- Closes the space between two nose cheeks behind a flight camera, lets air through, and carries a small circuit board.
- Datum: X forward from frame centre, Y from centreline, Z from floor.
- Cheek inner faces: Y ±11.5, but ±10 from X 90.3 to 97.5. Each has a 2.5 mm hole at X 101, Z 27.
- Bottom plate: top face Z 9, 3 mm thick, 2.2 mm holes at (109.8, ±7).
- Middle plate: top face Z 18, solid under (86, ±9.8).
- Board: underside Z 31.5, M2 screws at (86, ±9.8). Its USB socket at (93.7, 0) is pushed down with 35 N.
- The cheeks slide on from the sides after this part is in place.
- 5,000 a year.

Most of the shape follows the 35 N push. The socket sits between the board's screws and a rest that I put at X 98, so the rest takes 35 x 7.7 / 12 = 22.5 N and the screw bosses 12.5 N. Under each boss a hollow leg runs down to the middle plate, so the 1.4 mm shelf doesn't carry that share in bending.

It is one ABS moulding. A cross bar at Z 27 ends in 2.35 mm pegs that enter the cheeks by 3 mm and support the shelf near the rest. The cheeks slide straight onto them. Two 2 mm pins locate the foot in the bottom plate.

The front wall slopes down from the shelf to the foot and has six slots, 1.6 mm wide, for air. The bosses are bored 3 mm for M2 heat-set inserts, since the board may come off more than once.

The part in OpenSCAD (millimetres):

```openscad
/* Head cover. */

$fn = 96;

PLATE_T = 3;
ARM_T = 6;
Z_ARM = 9;
Z_MIDDLE = Z_ARM + ARM_T;
Z_DECK = Z_MIDDLE + PLATE_T;
DRAFT = 1;
LEAD_IN = 0.3;
INSERT_D = 3;
INSERT_BOSS = 6;
SHELF_Z = 27;
SHELF_T = 1.4;
GRILLE_TOP = 103;
GRILLE_FOOT = 108.5;
SHELF_EDGE = [[82, 13.2], [89.8, 13.2], [89.8, 9.7], [98.6, 9.7], [98.6, 11.3], [111.5, 11.3]];
GRILLE_SLOTS = 6;
GRILLE_PITCH = 3.1;
GRILLE_GAP = 1.6;
GRILLE_Z = 22;
HEAD_PEG_X = 101;
HEAD_PEG_D = 2.35;
HEAD_PEG_END = 14.5;
HEAD_PIN = [109.8, 7];
HEAD_PIN_D = 2;
Z_BOARD = 31.5;
BOARD_SCREW = [86, 9.8];
BOARD_REST_X = 98;
HEAD_LEG_D = 5.8;
HEAD_LEG_BORE = 3.3;

GRILLE_LEAN = (GRILLE_FOOT - GRILLE_TOP) / (SHELF_Z + SHELF_T - Z_ARM);
GRILLE_TOE = GRILLE_FOOT - GRILLE_LEAN * SHELF_T;

top = SHELF_Z + SHELF_T;
end = SHELF_EDGE[5].x + 1;
eps = 0.01;

function slope(depth, draft = DRAFT) = abs(depth) * tan(draft);

module pairs(at) {
    for (hand = [1, -1])
        translate([at.x, hand * at.y, 0]) children();
}

// An upright sheet about the X axis; its outline reads (x, z).
module side(width) {
    rotate([90, 0, 0]) linear_extrude(width, center = true) children();
}

// A rectangular prism whose sides lean in by the angle.
module drafted(u0, u1, v0, v1, depth, angle = DRAFT) {
    size = [u1 - u0, v1 - v0];
    inset = 2 * slope(depth, angle);
    translate([(u0 + u1) / 2, (v0 + v1) / 2, 0])
        linear_extrude(depth, scale = [1 - inset / size.x, 1 - inset / size.y])
            square(size, center = true);
}

// A round pin with a lead-in at its tip.
module pin(d, depth) {
    rotate_extrude()
        polygon([[0, 0], [d / 2, 0], [d / 2, depth - LEAD_IN], [d / 2 - LEAD_IN, depth], [0, depth]]);
}

// The shelf's stepped outline, leaning in towards the top.
module shelf_edge() {
    depth = top - Z_ARM + 1;
    e = SHELF_EDGE;
    translate([0, 0, Z_ARM]) {
        drafted(e[0].x, e[1].x, -e[0].y, e[0].y, depth, 0.6);
        drafted(e[2].x - 2, e[3].x + 2, -e[2].y, e[2].y, depth, 0.6);
        drafted(e[4].x, e[5].x, -e[4].y, e[4].y, depth, 0.6);
    }
}

// What lies under the head cover, with the slots of its grille.
module head_cover_room() {
    knee = GRILLE_TOP + (GRILLE_LEAN - 1) * SHELF_T;
    foot = GRILLE_FOOT - SHELF_T;
    side(60)
        polygon([[60, SHELF_Z], [knee, SHELF_Z], [foot, Z_ARM], [foot, Z_ARM - eps], [60, Z_ARM - eps]]);
    for (k = [0 : GRILLE_SLOTS - 1]) {
        y = (k - (GRILLE_SLOTS - 1) / 2) * GRILLE_PITCH;
        translate([0, 0, Z_ARM - eps])
            drafted(100, GRILLE_TOE, y - GRILLE_GAP / 2, y + GRILLE_GAP / 2, GRILLE_Z - Z_ARM + eps, 0.6);
    }
}

module shell() {
    difference() {
        intersection() {
            side(30)
                polygon([
                    [80, Z_ARM], [80, top], [GRILLE_TOP, top],
                    [GRILLE_TOE, Z_ARM + SHELF_T], [end, Z_ARM + SHELF_T], [end, Z_ARM]
                ]);
            shelf_edge();
        }
        head_cover_room();
    }
}

difference() {
    union() {
        shell();

        // a cross bar whose ends stand in the cheeks, and two pins into the bottom plate
        translate([HEAD_PEG_X, 0, SHELF_Z])
            hull()
                for (hand = [1, -1])
                    rotate([-hand * 90, 0, 0]) pin(HEAD_PEG_D, HEAD_PEG_END);
        pairs(HEAD_PIN)
            translate([0, 0, Z_ARM + eps])
                mirror([0, 0, 1]) pin(HEAD_PIN_D, 2.5 + eps);

        // bosses and a rest for the adapter board; the legs take the USB plug's push down to the middle plate
        pairs(BOARD_SCREW) {
            translate([0, 0, top - eps])
                cylinder(h = Z_BOARD - top + eps, r1 = INSERT_BOSS / 2, r2 = INSERT_BOSS / 2 - slope(Z_BOARD - top));
            translate([0, 0, Z_DECK])
                cylinder(h = SHELF_Z - Z_DECK + eps, r1 = HEAD_LEG_D / 2 - slope(SHELF_Z - Z_DECK), r2 = HEAD_LEG_D / 2);
        }
        translate([0, 0, top - eps])
            drafted(BOARD_REST_X - 0.6, BOARD_REST_X + 0.6, -4, 4, Z_BOARD - top + eps);
    }

    pairs(BOARD_SCREW) {
        translate([0, 0, Z_DECK - eps])
            cylinder(h = SHELF_Z - Z_DECK + eps, r1 = HEAD_LEG_BORE / 2, r2 = HEAD_LEG_BORE / 2 - slope(SHELF_Z - Z_DECK, 0.6));
        translate([0, 0, SHELF_Z - 2 * eps])
            cylinder(h = Z_BOARD - SHELF_Z + 3 * eps, d = INSERT_D);
    }
}
```
